When the wearer of a prosthetic leg kneels, something has to end the knee's bend at 130°. Design that stop.

Datum: knee axis, on the leg's middle plane.

- It mounts on a flat, upright frame face 12 mm ahead of the axis, which ends 31 mm below it. Two M3 threads lie 25 mm below the axis, 3.1 mm either side of the middle.
- Two lugs on the knee head arrive from behind. Each spans 7.7 to 14.5 mm from the middle and has an 8 mm end radius. At 130° its centre is 4.2 mm behind and 23.6 mm below the axis.
- Between them moves a damper eye 15 mm wide, of 8.5 mm radius about the same centre. It must stay clear.
- The knee's hub, 11 mm in radius, turns above. In front, a straight flank, tangent to the hub and to the lug's end radius, joins each lug to it.
- Load: 80 N m, shared by both lugs.
- Damp, −10 to 40 °C; 3,000 a year.

At 130° the lugs push almost straight forward, 23.6 mm below the axis, so 80 N m becomes 3.4 kN. I want a stiff plastic that doesn't hammer the lugs: glass-filled PBT, injection moulded, which also forms the curved seats without machining.

The block is 29 mm wide, 12 mm high and 11 mm deep. The lugs' own shape at 130° is cut into it, so they land in a cradle instead of on a line. A 1.4 mm slot behind each lug splits the solid section into an outer rib of about 2.7 mm and an inner one of about 2.2 mm, which mould without sinks. The four ribs bear about 105 mm², or 32 MPa.

The middle is cut down to a 3.5 mm floor for the damper eye. Two M3 cap screws sit there, and their heads stay about 1 mm clear of it. The eye also dips 0.5 mm between the ribs. A cut only as wide as the gap between the lugs, 15.4 mm, would leave it 0.2 mm on each side, while the screws have 0.2 mm of play in their 3.4 mm holes and the eye another 0.2 mm between the lugs, so it could land on a rib. If the block also twists on its screws, its upper and lower ends shift by up to 0.44 mm, which makes 0.64 mm with the eye's play. So the middle cut is 16.4 mm wide and leaves 0.7 mm on each side. All walls along the mould's pull have 0.6° of draft.

The model, in CadQuery:

```python
"""Flexion stop.

X points back, Y to the inner side and Z up. The origin is on the leg's middle plane, level with the knee axis and 8 mm ahead of it.
"""

import math
import cadquery as cq

BACK = (1, 0, 0)
SIDES = (-1, 1)


def sin(degrees):
    return math.sin(math.radians(degrees))


def cos(degrees):
    return math.cos(math.radians(degrees))


def tan(degrees):
    return math.tan(math.radians(degrees))


KNEE_X = 8
FLEXION = 130
CRANK, CRANK_ANGLE = 24, 50  # at full flexion the crank is 10 degrees short of dead centre


def eye_at(knee):
    return KNEE_X + CRANK * cos(CRANK_ANGLE - knee), CRANK * sin(CRANK_ANGLE - knee)


EYE_X, EYE_Z = eye_at(FLEXION)
RIB_DRAFT = 0.6
HUB_R = 11
LUG_R = 8
LEDGE_X = KNEE_X - HUB_R - 1
STOP_X, STOP_Z, STOP_H, STOP_FLOOR, STOP_CORE = 7, -25, 12, 3.5, 1.4
STOP_GAP = 16.4  # the middle cut: 0.7 mm on each side of the damper eye, for its play and the screws'
STOP_HOLE_D = 3.4
STOP_HOLES = [(LEDGE_X, s * 3.1, STOP_Z) for s in SIDES]
LUG_HALF = 14.5
FORK_HALF = 7.7


def cone(at, way, d, length, draft):
    """A boss or a cored hole that widens from d along way; a negative draft narrows it."""
    return cq.Workplane(obj=cq.Solid.makeCone(d / 2, d / 2 + length * tan(draft), length, cq.Vector(*at), cq.Vector(*way)))


def crank_flank():
    """The crank and its lugs at full flexion."""
    edge = CRANK_ANGLE - 90 + math.degrees(math.asin((HUB_R - LUG_R) / CRANK)) - FLEXION
    return (
        cq.Workplane("XZ")
        .polyline([
            (KNEE_X, 0),
            (KNEE_X + HUB_R * cos(edge), HUB_R * sin(edge)),
            (EYE_X + LUG_R * cos(edge), EYE_Z + LUG_R * sin(edge)),
            (EYE_X, EYE_Z),
        ])
        .close()
        .extrude(LUG_HALF, both=True)
        .union(cq.Workplane("XZ").center(EYE_X, EYE_Z).circle(LUG_R).extrude(LUG_HALF, both=True))
    )


stop = (
    cq.Workplane("YZ", origin=(LEDGE_X, 0, STOP_Z))
    .rect(2 * LUG_HALF, STOP_H)
    .extrude(STOP_X - LEDGE_X, taper=RIB_DRAFT)
    .cut(crank_flank())  # the lugs land in a cradle of four ribs: 80 N m are 32 MPa
)

core_y = (LUG_HALF + FORK_HALF) / 2
for y, width in ((0, STOP_GAP), (-core_y, STOP_CORE), (core_y, STOP_CORE)):
    stop = stop.cut(
        cq.Workplane("YZ", origin=(LEDGE_X + STOP_FLOOR, y, STOP_Z))
        .rect(width, 2 * STOP_H)
        .extrude(STOP_X - LEDGE_X, taper=-RIB_DRAFT)
    )

for hole in STOP_HOLES:
    stop = stop.cut(cone(hole, BACK, STOP_HOLE_D, STOP_FLOOR, RIB_DRAFT))

result = stop
```
